- Sits behind a patient's pelvis in a gait trainer and guides two slides, left and right, that set the hip width.
- Datum: middle of the front face.
- Each slide is 43.9 mm high and 16 thick over its glide pads, and travels 60 mm sideways. At the narrowest setting the inner ends are 2 mm from the middle.
- A fixed 5 mm dowel at 90 each side runs in each slide's slot.
- From below, at mid-thickness of the slides, an M8 spring plunger acts at 100 and an M8 thumb screw at 130 each side.
- Behind is a dock plate: two 8 mm dowels at 25 each side, four M8 screws at 50 each side and 14 up and down, reaching 12 mm past the plate.
- A 5 mm plate closes the front.
- Each slide brings 580 N down and up to 190 N m of twist about its length.
- Room: 304 wide, between the side walls of the case that fits round the part. Yearly need: 60.

Both slides share one straight channel, so a single cutter path lines them up. I mill it from 6061 bar, 300 x 68 x 30 mm. The channel is 44 high and 16.1 deep, which leaves 0.1 mm for the slide on its pads.

The web behind is 14 mm thick. The dock screws reach 12 mm into it, so their tips stay 2 mm short of the slides. The dowel holes are reamed 0.02 mm under size to hold their pins.

The walls above and below are 12 mm. The lower one gives the plungers and thumb screws a full M8 thread, and both take the front plate's screws on their centre line.

Twist tries to prise that plate off, hardest at the mouths of the channel. So I use sixteen M5 threads, 14 mm deep, with the outermost only 7 mm from each end.

The part in FreeCAD (millimetres):

```python
"""Pelvis beam."""

import FreeCAD as App
import Part
from FreeCAD import Vector

PELVIS_W = 300
PELVIS_H = 68
PELVIS_D = 30
BAR_H, BAR_T, PLAY = 44, 16, 0.1
WIDTH_STOP_Y = 90
WIDTH_PIN_Y = 100
WIDTH_SCREW_Y = 130
DOCK_BOLTS, DOCK_DOWELS = [(y, z) for y in (-50, 50) for z in (-14, 14)], (-25, 25)
WALL_Z = (BAR_H + PELVIS_H) / 4
BACK_BOLTS = [(s * y, z) for s in (-1, 1) for y in (25, 70, 115, 143) for z in (-WALL_Z, WALL_Z)]
THREAD = {2.5: (0.45, 2.05, 2.9), 3: (0.5, 2.5, 3.4), 4: (0.7, 3.3, 4.5), 5: (0.8, 4.2, 5.5), 6: (1, 5, 6.6),
          8: (1.25, 6.8, 9), 10: (1.5, 8.5, 11)}
STOP_DOWEL = 5
PRESS = 0.02
X = Vector(1, 0, 0)
Z = Vector(0, 0, 1)


def block(xs, ys, zs):
    size = [max(v) - min(v) for v in (xs, ys, zs)]
    return Part.makeBox(*size, Vector(min(xs), min(ys), min(zs)))


def holes(shape, points, out, d, depth):
    """Holes into a face that looks along out."""
    return shape.cut([Part.makeCylinder(d / 2, depth, Vector(*p), out * -1) for p in points])


def blind_threads(shape, points, out, m, depth):
    pitch, core, _ = THREAD[m]
    shape = holes(shape, points, out, m, depth)
    return holes(shape, points, out, core, depth + 2.5 * pitch)


def span(size, middle=0.0):
    return middle - size / 2, middle + size / 2


web, wall = PELVIS_D - BAR_T, (PELVIS_H - BAR_H) / 2
p = block((-PELVIS_D, 0), span(PELVIS_W), span(PELVIS_H))
p = p.cut(block((-BAR_T - PLAY, 0), span(PELVIS_W), span(BAR_H)))
p = blind_threads(p, [(0, y, z) for y, z in BACK_BOLTS], X, 5, 14)
p = holes(p, [(-PELVIS_D, y, z) for y, z in DOCK_BOLTS], X * -1, 8, web)
p = holes(p, [(-PELVIS_D, y, 0) for y in DOCK_DOWELS], X * -1, 8 - PRESS, web)
p = holes(p, [(-PELVIS_D, y, 0) for y in span(2 * WIDTH_STOP_Y)], X * -1, STOP_DOWEL - PRESS, web)
p = holes(p, [(-BAR_T / 2, s * y, -PELVIS_H / 2) for s in (-1, 1) for y in (WIDTH_PIN_Y, WIDTH_SCREW_Y)],
          Z * -1, 8, wall)

result = p
Part.show(result)
```
